- Keeps a slack 1 mm cord from jumping out of a sheave's groove, in the small balance beam that shares the pull inside a prosthetic hand.
- The sheave is the datum: 11 mm across and 4 mm thick. It must turn freely, with 0.1 mm on each side.
- Two stainless plates, 1.2 mm thick, flank the sheave. Each has a reamed 3.00 mm hole, 7.8 mm from the sheave's centre. Nothing else sets their distance here.
- Beyond each plate's outer face there is 0.3 mm of room.
- Normally only slack cord touches the part. With the beam rocked right over, a cord pulled with 125 N may lie against it.
- Sweat and rinse water reach it.
- 300 a year.

The part has two jobs: to block the cord's way out, and to hold the plates apart. A stepped pin does both.

Its middle is 4 mm across. That leaves 7.8 − 5.5 − 2 = 0.3 mm to the sheave's rim, which a 1 mm cord cannot pass. The middle is 4.2 mm long, and its shoulders set the plates at the sheave's thickness plus 0.1 mm on each side.

The ends are 3.03 mm across, a 0.03 mm press in the reamed holes, so no head or clip is needed. Over all the pin is 6.6 mm long, flush with the plates' outer faces. Chamfers of 0.3 mm lead the ends in.

Even a 125 N cord folded right back over the pin would put only 125 / 7.2 = 17 MPa of shear on each end.

Stainless 303 turns cleanly and stands rinsing, though salty sweat may pit it in time. One end and the middle are turned on the bar, and the other end in a collet.

The model, in FreeCAD:

```python
"""Sheave pin. The keeper beside a sheave. Its shoulders set the gap between the plates.

The origin is the middle of the pin, 7.8 mm from the sheave's centre, and z runs along the pin."""

import FreeCAD as App
import Part
from FreeCAD import Vector

SMALL_EDGE = 0.3
SHEAVE_T = 4
SHEAVE_PLAY = 0.1
PIN_D = 4
PIN_END_D = 3
PIN_PRESS = 0.03
COLLECTOR_T = 1.2
COLLECTOR_GAP = SHEAVE_T + 2 * SHEAVE_PLAY

end_r = (PIN_END_D + PIN_PRESS) / 2
length = COLLECTOR_GAP + 2 * COLLECTOR_T

pin = Part.makeCylinder(end_r, length, Vector(0, 0, -length / 2))
pin = pin.makeChamfer(SMALL_EDGE, [e for e in pin.Edges if isinstance(e.Curve, Part.Circle)])
shoulder = Part.makeCylinder(PIN_D / 2, COLLECTOR_GAP, Vector(0, 0, -COLLECTOR_GAP / 2))
pin = pin.fuse(shoulder).removeSplitter()

result = pin
Part.show(result)
```
